A 17.5 kg battery stands in a steel tray inside a mobile cleaning machine. One pad on each side keeps it centred and stops it from knocking.

- Battery: 180 wide, 330 long, 215 high. The tray's side walls are 187 apart inside, 322 long, and rise 54 above its floor.
- Each side wall carries two nuts on its inner face, 120 before and 120 behind the battery's middle, one 22 and one 42 above the tray's floor. They are 8.7 across; with their screws they stand 3 proud.
- Sideways shock: 1 g, so 172 N on one pad.
- The pad is fixed to the wall before the battery is lowered in from above.
- 800 pads a year.

The gap on each side is (187 − 180) / 2 = 3.5 mm. A foam pad 5 mm thick is squeezed by 1.5 mm there, so it pushes the battery to the middle and still takes up small errors in the bent tray.

It is 210 mm long. Its ends lie 105 mm from the middle, and the nuts begin at 120 − 4.35 = 115.6, so about 10 mm stays free at each. It is 28 mm high, and a bevel leaves 25 mm of that flat, so it has 210 × 25 = 5,250 mm² of face. The 172 N shock then presses it with 0.03 MPa. What counts is how far the foam gives, because the screws end only 3.5 − 3 = 0.5 mm from the battery. A foam that takes 0.02 MPa to squeeze by a quarter, 1.25 mm, gives each pad 84 N/mm. The two together let the battery move 172 / 168 = 1.0 mm, so it would strike the screws. The tray's designer is therefore asked for a washer 1 mm thick under each screw's head: the screws then stand 2 proud, and leave the battery 1.5 mm. The battery must not go in before these washers are there.

The corners are rounded by 3 mm. A steel-rule die cuts the pad from sheet foam, and one more cut gives its upper edge on the battery's side a bevel of 3 by 3 mm. A square edge would stand 5 − 3.5 = 1.5 mm in the battery's way. The battery would catch it on the way down, and tear the foam or peel it off the wall. The bevel leaves 2 mm of foam at the top, 1.5 mm clear of the battery. Both ends are alike, so the same pad, turned round, serves both sides.

The part in build123d (millimetres):

```python
"""Tray pad. A pair of them centres the battery between the tray's sides."""

import math
from build123d import *

def sin(degrees):
    return math.sin(math.radians(degrees))


def tan(degrees):
    return math.tan(math.radians(degrees))


def corner(before, here, after, radius):
    """Start, middle and end of the arc that rounds a corner."""
    a, b = (before - here).normalized(), (after - here).normalized()
    half = a.get_angle(b) / 2
    return here + a * (radius / tan(half)), here + (a + b).normalized() * (radius / sin(half) - radius), here + b * (radius / tan(half))


def rounded_path(corners, closed=False):
    """A wire through corners (u, v) or (u, v, radius)."""
    spots, runs = [Vector(c[0], c[1]) for c in corners], []
    for k, c in enumerate(corners):
        runs.append(corner(spots[k - 1], spots[k], spots[(k + 1) % len(spots)], c[2]) if len(c) > 2 and c[2] > 0 else (spots[k],))
    edges = []
    for k, run in enumerate(runs):
        if len(run) == 3:
            edges.append(Edge.make_three_point_arc(*run))
        following = runs[(k + 1) % len(runs)][0]
        if (closed or k + 1 < len(runs)) and (following - run[-1]).length > 1e-5:
            edges.append(Edge.make_line(run[-1], following))
    return Wire(edges)


def outline(corners):
    """A face inside corners (u, v) or (u, v, radius)."""
    area = sum(a[0] * b[1] - b[0] * a[1] for a, b in zip(corners, [*corners[1:], corners[0]]))
    return Face(rounded_path(corners if area > 0 else corners[::-1], closed=True))


def level(z):
    return Plane.XY.offset(z)


def prism(plane, face, length, mode=Mode.ADD, both=False):
    """Extrudes a face from a plane, in the part that is being built."""
    return extrude(plane * face, length, dir=plane.z_dir, both=both, mode=mode)


def pad(u, v, width, height, radius=0):
    """A rectangle about (u, v)."""
    return outline([(u + a * width / 2, v + b * height / 2, radius) for a, b in ((-1, -1), (1, -1), (1, 1), (-1, 1))])


TRAY_PAD = (0, 0, 210, 28, 3)
TRAY_PAD_T = 5
TRAY_PAD_BEVEL = 3  # it leads the battery in; z = 0 lies on the tray's wall, and y points up

with BuildPart() as part:
    prism(level(0), pad(*TRAY_PAD), TRAY_PAD_T)
    top, out = TRAY_PAD[3] / 2 + 1, TRAY_PAD_T + 1  # the cut starts 1 outside the foam
    prism(Plane.YZ, outline([(top, out), (top - TRAY_PAD_BEVEL - 2, out), (top, out - TRAY_PAD_BEVEL - 2)]), TRAY_PAD[2], Mode.SUBTRACT, both=True)

result = part.part
```
